At 3,500 rpm this part carries twelve swinging tube holders, each pulling outward with up to 1,000 N.

The holders hang 30° apart, on pivots 96 mm from the axis. Each is a ring, 26 mm across, with two trunnions of 3.9 mm that end 18.2 mm from its centre. A flange, 31 mm across, lies 9.5 to 11 mm above the trunnions. Holders are lifted out upward by hand. At speed they swing up until the tubes lie flat, level with the trunnions. Each tube's cap, up to 23.5 mm across, then reaches in to radius 62.

Below is a hub, 38 mm across, with an 18 mm spigot 3.5 mm high and four M3 threads on radius 13.5, at 45° and every 90°. A flat washer, 35 mm across, is clamped on top.

Spilt samples reach the part, and it is wiped with 70% ethanol. Make 2,000 a year without press tools.

The pulls all lie in one plane, so a flat plate can take them almost without bending. I cut a star of 5 mm 304 stainless by laser, which needs no press tool and stands spills and ethanol.

Twelve arms run between the holders, each with half the pull of two. At the neck, about 7 × 5 mm, 1,000 N gives 29 MPa, and the arm's own pull comes on top. The arms end in heads 27 mm apart, which leaves 0.5 mm on each side of a ring.

The slots between the arms run in to radius 55. At radius 62, where a cap ends, they are 25.5 mm wide, enough for 23.5 mm. Further out they also clear the ring's flange as it swings in.

A ball mill cuts the seats, 4 mm wide and 4 deep, so a trunnion lies just below the surface. They open upward but lean 25° inward. The outward pull then falls on the seat's round, and a holder still lifts out.

The hub's screws are countersunk, so the washer lies flat over them.

The part in build123d (millimetres):

```python
"""Rotor star."""

from math import cos, radians, sin, tan
from build123d import *

SIDES = (-1, 1)
BACK = (0, 1, 0)
ON_FLOOR = (Align.CENTER, Align.CENTER, Align.MIN)
CLEAR = {2.5: 2.9, 3: 3.4, 4: 4.5, 5: 5.5}
SUNK = 2.24  # the head of an ISO 10642 screw, in diameters


def polar(r, angle):
    return r * cos(radians(angle)), r * sin(radians(angle))


PLACES = 12
PIVOT_R = 96
STAR_T = 5
SLOT_R = 55
ARM_W = (7, 9)
HEAD = (91, 106)
GAP = 13.5
TRUNNION_END = 18.2
SEAT_DEPTH = 4
SEAT_D, SEAT_END, SEAT_SLANT = 4, TRUNNION_END + 0.3, 25  # the seats open up and inward, so that the pull at speed falls on their round
SPIGOT_D = 18
HUB_SCREWS = [polar(13.5, a) for a in range(45, 360, 90)]


def holes(places, d, plane=Plane.XY, depth=400):
    """Holes from a plane, along its normal."""
    with Locations(plane), Locations(*places):
        Cylinder(d / 2, depth, align=ON_FLOOR, mode=Mode.SUBTRACT)


def countersinks(places, d, plane, depth):
    """For screws of size d, against the plane's normal."""
    with Locations(plane), Locations(*places):
        CounterSinkHole(CLEAR[d] / 2, SUNK * d / 2, depth, 90)


def level(z):
    return Plane.XY.offset(z)


def star_outline():
    """Twelve arms with heads; each gap takes a ring, and the cap of its tube when it swings."""
    half = radians(180 / PLACES)
    side = lambda u, w: (u, u * tan(half) - w / 2 / cos(half))
    with BuildSketch() as gap:
        edge = [side(SLOT_R, ARM_W[0]), side(HEAD[0] - 3.5, ARM_W[1]), (HEAD[0], GAP), (HEAD[1], GAP), (HEAD[1], HEAD[1] * tan(half)), (HEAD[1] + 20, HEAD[1] * tan(half))]
        Polygon(*[(u, -v) for u, v in edge], *edge[::-1])
    with BuildSketch() as s:
        RegularPolygon(HEAD[1], PLACES, major_radius=False, rotation=180 / PLACES)
        with PolarLocations(0, PLACES):
            add(gap.sketch, mode=Mode.SUBTRACT)
        for ring, radius in zip(s.vertices().group_by(lambda v: Vector(v).length, tol_digits=2), (9, 3, 1.5, 3, 20)):
            fillet(ring, radius)
    return s.sketch


def trunnion_seats(side):
    """What a ball mill sweeps across one gap; it leans inward along the arm on this side."""
    way = Plane(Rot(0, 0, side * 180 / PLACES) * Rot(0, -SEAT_SLANT, 0)).z_dir
    with BuildPart() as p:
        with BuildSketch(Plane((0, 0, 0), BACK, (way.X, 0, way.Z))):
            Rectangle(2 * SEAT_END, 0.02)
        extrude(amount=STAR_T, dir=way)
        offset(amount=SEAT_D / 2 - 0.01)
    return Pos(PIVOT_R, 0, STAR_T - SEAT_DEPTH + SEAT_D / 2) * p.part


machined = True

with BuildPart() as p:
    extrude(star_outline(), STAR_T)
    holes([(0, 0)], SPIGOT_D)
    if machined:
        for k, side in enumerate(SIDES):
            with PolarLocations(0, PLACES // 2, k * 360 / PLACES):
                add(trunnion_seats(side), mode=Mode.SUBTRACT)
        countersinks(HUB_SCREWS, 3, level(STAR_T), STAR_T)

result = p.part
```
